- Sits at each end of a compression spring that tensions an oyster raft's chain; one design for both ends.
- A 16 mm stainless rod runs through spring and seats, and slides up and down.
- Spring: stainless, 64 outside, 6 wire, 540 free. It is 215 long as fitted, and up to 20 shorter in frost.
- Force: 750 N as fitted, 796 at the shortest.
- Upper neighbour: a flat aluminium tube wall, 40 wide, from which a plastic bush's nose stands out 4.3, with 24.8 diameter.
- Lower neighbour: a flat washer, 50 outside, on the rod.
- Splashed by salt water.
- Yearly need: 20.

At more than nine times its mean diameter, the free spring would buckle. So each seat has a long spigot, 48 in diameter, which leaves 2 mm all round inside the coils. Each reaches 90 into the spring. As fitted, the two ends are 35 apart, and still 15 in frost. The last 12 mm taper so that the coils slip on.

The flange is 68 across and 10 thick, just larger than the spring. Under the wire, 796 N spread over about 1090 mm² is 0.7 MPa, little for polyethylene. The flange also overhangs the washer, and the 40 wide tube still more: there about 205 N a side act 6 beyond the tube's edge, on a section 55 wide and 10 thick. That bends it with 1.3 MPa, which is little too. The plastic also keeps the stainless spring off the aluminium.

The 18 mm bore clears the rod by 1 all round. A recess in the back, 27 wide and 6 deep, takes the bush's nose so that the flange lies flat. At the lower end the 50 mm washer simply bridges it.

I turn it from rod, spigot first, and bore the recess in a second chucking.

The model, in build123d:

```python
"""Spring seat. The recess in its back takes the nose of a rung's bush."""

from build123d import *

SPRING_WIRE = 6
SPRING_SEAT_D, SPRING_SEAT_T, SPRING_GUIDE_D, SPRING_SEAT_L, SPRING_RECESS = 68, 10, 48, 100, (27, 6)  # a spigot at each end keeps it straight
LINER_BORE = 18


def outline(*points):
    """A face through these corners, counter-clockwise, however they are listed."""
    turn = sum(a[0] * b[1] - a[1] * b[0] for a, b in zip(points, points[1:] + points[:1]))
    return Face(Wire.make_polygon(points if turn > 0 else points[::-1]))


def turned(*points):
    """A solid of revolution about z through corners (radius, z)."""
    return Solid.revolve(Plane.XZ * outline(*points), 360, Axis.Z)


bore, guide, (recess, depth) = LINER_BORE / 2, SPRING_GUIDE_D / 2, SPRING_RECESS
with BuildPart() as seat:
    add(turned((bore, depth), (recess / 2, depth), (recess / 2, 0), (SPRING_SEAT_D / 2, 0), (SPRING_SEAT_D / 2, SPRING_SEAT_T), (guide, SPRING_SEAT_T),
               (guide, SPRING_SEAT_L - 2 * SPRING_WIRE), (guide - SPRING_WIRE / 3, SPRING_SEAT_L), (bore, SPRING_SEAT_L)))

result = seat.part
```
